A robot's gripper hangs from an 80 mm square steel tube with 6 mm wall. The tube's lower end must be joined to the gripper's flat carrier plate, so that the gripper can be taken off.

- The tube ends square, and stands in the middle of the joint.
- The carrier plate has four M12 threads on a 116 mm square round that middle.
- Bolt heads are 18 mm across flats, and need room for a socket.
- The joint carries 4.6 kN downward, and up to 4.8 kN m of tilting moment from the wrist's drive.
- The tube is steel and can be welded.
- 150 a year.

I weld a foot to the tube and bolt it down. The tilting moment decides its thickness. Two bolts on one side take 4.8 / 0.116 = 41 kN, with 2.3 kN of the weight on top. They pull 18 mm outside the tube's face, so the plate bends there with 790 N m. At 150 mm wide and 15 mm thick that makes 140 MPa.

The wrist also turns the gripper, so the moment can come over a corner, which is worse. One bolt then takes 4.8 / 0.164 = 29 kN, with 1.2 kN of the weight on top, and pulls 30 mm outside the tube's rounded corner. The plate bends there with about 920 N m, across a width of 109 mm. At 15 mm thick that makes about 225 MPa, which S355 bears. A 10 mm plate would see over 500 MPa, and yield.

A 150 mm square leaves 17 mm from each hole's middle to the edge. The holes are 13.5 mm, and lie off the tube's corners, where a socket goes on freely.

The plate is laser-cut with its four holes, and needs no machining. It is painted together with the tube after welding.

CAD program (CadQuery, mm):

```python
"""Post plate."""

import cadquery as cq

POST_FOOT = 150
GRIPPER_PLATE = 15
METRIC = {3: (0.5, 3.4, 5.5, 2.5), 4: (0.7, 4.5, 7, 3), 5: (0.8, 5.5, 8.5, 4), 6: (1, 6.6, 10, 5), 8: (1.25, 9, 13, 6), 10: (1.5, 11, 16, 8),
          12: (1.75, 13.5, 18, 10), 16: (2, 17.5, 24, 14), 20: (2.5, 22, 30, 17)}

plate = (
    cq.Workplane("XY")
    .box(POST_FOOT, POST_FOOT, GRIPPER_PLATE, centered=(True, True, False))
    .edges("|Z")
    .fillet(8)
    .faces(">Z")
    .workplane(origin=(0, 0, GRIPPER_PLATE))
    .rect(116, 116, forConstruction=True)
    .vertices()
    .hole(METRIC[12][1])
)

result = plate
```
